Needed: a lid for the terminal box on a servo motor, 3,000 a year. It is opened in the plant with an ordinary spanner, gets hosed, and must press a soft gasket evenly enough for IP65.

The box's rim is 69 × 102.5 mm with its corners cut by 2.5 mm. Its land is at least 4.2 mm wide, 5 mm on one short side. The bolts are M6 × 16 with hexagon heads 10 mm across flats and 4 mm high, on washers 11 × 0.8 mm. They stand 6.5 mm in from both edges at each corner, and should enter the box by about 9 mm through 2.4 mm of squeezed gasket. Nothing inside rises above the rim, though the cables could use a little extra height. Above the gasket there is 20 mm of free room.

With bolts only at the corners, the long sides (89.5 mm between bolts) would bow if the lid were a thin plate. I make it a shallow dish, die cast in A380, so its depth gives the stiffness.

The rim is 3.5 mm thick; the bolts then enter the box by 16 − 0.8 − 3.5 − 2.4 = 9.3 mm. Two crossed raised panels rise 5 mm above it, a 1 mm step and then a 4 mm crown with 45° sides. They leave 14 mm of flat at each corner, where the 11 mm washers sit and a spanner gets on. The bolt heads end just under the crown's top, 8.5 mm above the gasket.

Underneath, the lid is hollowed 6 mm deep, leaving a 2.5 mm roof and some extra height for the cables. The hollow stops at least 4.2 mm from the edge, so the land is backed all round. The rim's sides and the 6.6 mm bolt holes have 2° of draft.

The part in CadQuery (millimetres):

```python
"""Box lid."""

from math import radians, tan
import cadquery as cq

DRAFT, CORE_DRAFT = 1, 2
CLEAR = {2.5: 2.9, 3: 3.4, 4: 4.5, 5: 5.5, 6: 6.6, 10: 11}
SHELL = 2.5  # wall of the die castings
BOX_W = 64
BOX_H = 45.5
BOX_CORNER = 2.5
BOX_FAR = 68  # from the origin to the rim's short side with the 5 mm land
RIM_W = 69
ENTRY_WALL = 5
LID_T, LID_STEP, LID_CROWN, LID_RECESS = 3.5, 1, 4, 14
BOLT_INSET = 6.5
LID_BOLTS = [(side * (RIM_W / 2 - BOLT_INSET), y) for side in (-1, 1) for y in (BOLT_INSET - RIM_W / 2, BOX_FAR - BOLT_INSET)]


def box_outline(width, near, far):
    """A rectangle with its corners cut."""
    x, c = width / 2, BOX_CORNER
    half = [(x - c, -near), (x, c - near), (x, far - c), (x - c, far)]
    return cq.Workplane("XY").polyline(half + [(-x, y) for x, y in half[::-1]]).close()


BOX_LEAN = tan(radians(DRAFT))
BOX_INSIDE = BOX_W / 2 + BOX_H * BOX_LEAN - SHELL
LID_Y, LID_L = (BOX_FAR - RIM_W / 2) / 2, BOX_FAR + RIM_W / 2


def box_lid_body():
    edge = 2 * LID_T * tan(radians(CORE_DRAFT))
    step = 2 * LID_STEP * tan(radians(CORE_DRAFT))
    body = box_outline(RIM_W, RIM_W / 2, BOX_FAR).extrude(LID_T, taper=CORE_DRAFT)
    for w, l in ((RIM_W - edge, LID_L - 2 * LID_RECESS), (RIM_W - 2 * LID_RECESS, LID_L - edge)):
        riser = (
            cq.Workplane("XY", origin=(0, LID_Y, LID_T))
            .rect(w, l)
            .extrude(LID_STEP, taper=CORE_DRAFT)
        )
        crown = (
            cq.Workplane("XY", origin=(0, LID_Y, LID_T + LID_STEP))
            .rect(w - step, l - step)
            .extrude(LID_CROWN, taper=45)
        )
        body = body.union(riser).union(crown)
    return body


def lid_room():
    inset = LID_RECESS + SHELL
    across, along = (
        cq.Workplane("XY", origin=(0, LID_Y, 0))
        .placeSketch(cq.Sketch().rect(w, l).vertices().fillet(4))
        .extrude(LID_T + LID_STEP + LID_CROWN - SHELL, taper=20)
        for w, l in ((2 * BOX_INSIDE, LID_L - 2 * inset), (RIM_W - 2 * inset, LID_L - 2 * ENTRY_WALL))
    )
    return across.union(along).faces(">Z").edges().fillet(1)


bolt_holes = (
    cq.Workplane("XY")
    .pushPoints(LID_BOLTS)
    .circle(CLEAR[6] / 2)
    .extrude(LID_T, taper=-CORE_DRAFT)
)

result = box_lid_body().cut(lid_room()).cut(bolt_holes)
```
